Purpose: to tighten two ball bearings on the hollow spindle of a robot's rolling gripper, and keep them tight.

Requirements, with lengths counted rearward from the bearing's rear face:
- Spindle thread: M40 × 1, from 1 to 7 mm.
- Bearing: 6808. The inner ring, 40 mm bore with a shoulder of 44 mm, is to be clamped. The outer ring starts at 44.1 mm and stands still.
- Surroundings: a fixed tube of 52 mm bore, whose open rear end is at 40 mm; a fixed spigot begins at 9 mm.
- Access: from the rear only, before the spigot goes in, with a tubular spanner that has four lugs.
- Axial load in use: 200 N, besides the preload.
- The spindle turns both ways at up to 60°/s, so the part must not work loose.
- Quantity: 40 a year.

Standard steel nuts for a 40 mm shaft are too wide for a 52 mm tube, so this one is turned from 7075 tube, 48 mm across. That leaves 2 mm all round.

It is 6 mm long and ends 3 mm short of the spigot. The spindle's thread starts 1 mm behind the bearing, so 5 mm of it engage, or five turns. That is plenty for 200 N and a light preload.

The face toward the bearing is stepped down to 43.5 mm for 0.6 mm. Only this land touches, and it stays inside the inner ring's shoulder; the full diameter runs clear of the fixed outer ring.

Four notches are milled into the rear edge, 3 mm deep, where the spanner's lugs can enter them through the open tube. A hook spanner won't do: it has to go round the nut, which lies 34 mm inside the tube with only 2 mm of room. The spanner is made from tube, 50 mm outside and 41 mm inside to pass over the spindle's end, with its four lugs filed to fit the notches. They stop short of the clamping face. The nut has no locking feature of its own, so it is fitted with thread lock.

The model, in build123d:

```python
"""Lock nut. M40 x 1, notched for a tubular spanner with four lugs."""

import math
from build123d import *

NECK_D = 40
CUT = Mode.SUBTRACT


def at_z(z):
    return Plane.XY.offset(z)


def polar(r, angle):
    return r * math.cos(math.radians(angle)), r * math.sin(math.radians(angle))


def ring(count, pcd, start=0):
    """Spots on a bolt circle."""
    return [polar(pcd / 2, start + 360 * k / count) for k in range(count)]


def turned(*profile, mode=Mode.ADD):
    """Revolves a profile of (diameter, z) about Z; a third number chamfers that corner."""
    with BuildSketch(Plane.XZ) as section:
        Polygon(*[(p[0] / 2, p[1]) for p in profile], align=None)
        for d, z, *size in profile:
            if size:
                chamfer(section.vertices().sort_by_distance((d / 2, z, 0))[0], *size)
    revolve(section.sketch, Axis.Z, mode=mode)


def holes(plane, spots, d, depth, mode=CUT):
    """Round holes from a plane; the depth has the sign of the axis that they run along."""
    with BuildSketch(plane) as circles:
        with Locations(*spots):
            Circle(d / 2)
    extrude(circles.sketch, amount=-depth if plane.z_dir == Plane.XZ.z_dir else depth, mode=mode)


with BuildPart() as nut:
    turned((NECK_D, 0), (43.5, 0), (43.5, 0.6), (48, 0.6), (48, 6, 0.5), (NECK_D, 6))
    holes(at_z(6), ring(4, 49), 4.5, -3)

result = nut.part
```
